Water that runs along a steering shaft must be kept from a 37 mm running track near the bulkhead. The place for a guard is a groove, 28 mm across and 10 mm wide, in a 29 mm nylon sleeve; the track ends 9 mm from this groove, on its dry side. The guard is pushed on over the sleeve's end and must stay put without glue. With the shaft it has to go through a rubber lip that stretches to 42 mm. It meets salt, splash and -30 to 80 °C. 200,000 are needed yearly.

The guard should stand higher than the track and hold itself in the groove, so it is a moulded ring of EPDM, which lasts in weather and salt water.

- The bore is 26.8 mm. Stretched to the 28 mm groove, it grips by about 4.5% and needs no other fixing.
- The ring is 10 mm wide and fills the groove, so it cannot wander or roll.
- Its body is 35 mm across. Near the dry end a lip rises to 37.5 mm, and to about 38 when stretched. Water creeping along the body meets a step there and drops off before it reaches the track.
- The lip ends in a 0.6 mm land, since a knife edge would mould and wear badly.
- On the dry side the lip is backed by a slope, which stiffens it.
- At about 38 mm it still passes the 42 mm opening.

CAD program (CadQuery, mm):

```python
"""Seal ring."""

import cadquery as cq

SEAL_RING_W = 10
SEAL_RING_D = 35
SEAL_LIP_X = 2
SEAL_LIP_D = 37.5
GROOVE_D = 28
SEAL_STRETCH = 1.2

bore, r, lip = (GROOVE_D - SEAL_STRETCH) / 2, SEAL_RING_D / 2, SEAL_LIP_D / 2

# An (x, radius) profile revolved about x
result = (
    cq.Workplane("XY")
    .moveTo(0, bore)
    .lineTo(0, r - 1.2)
    .lineTo(SEAL_LIP_X, lip)
    .lineTo(SEAL_LIP_X + 0.6, lip)
    .lineTo(SEAL_LIP_X + 1, r)
    .lineTo(SEAL_RING_W - 0.8, r)
    .tangentArcPoint((SEAL_RING_W, r - 0.8), relative=False)
    .lineTo(SEAL_RING_W, bore)
    .close()
    .revolve(360, (0, 0, 0), (1, 0, 0))
)
```
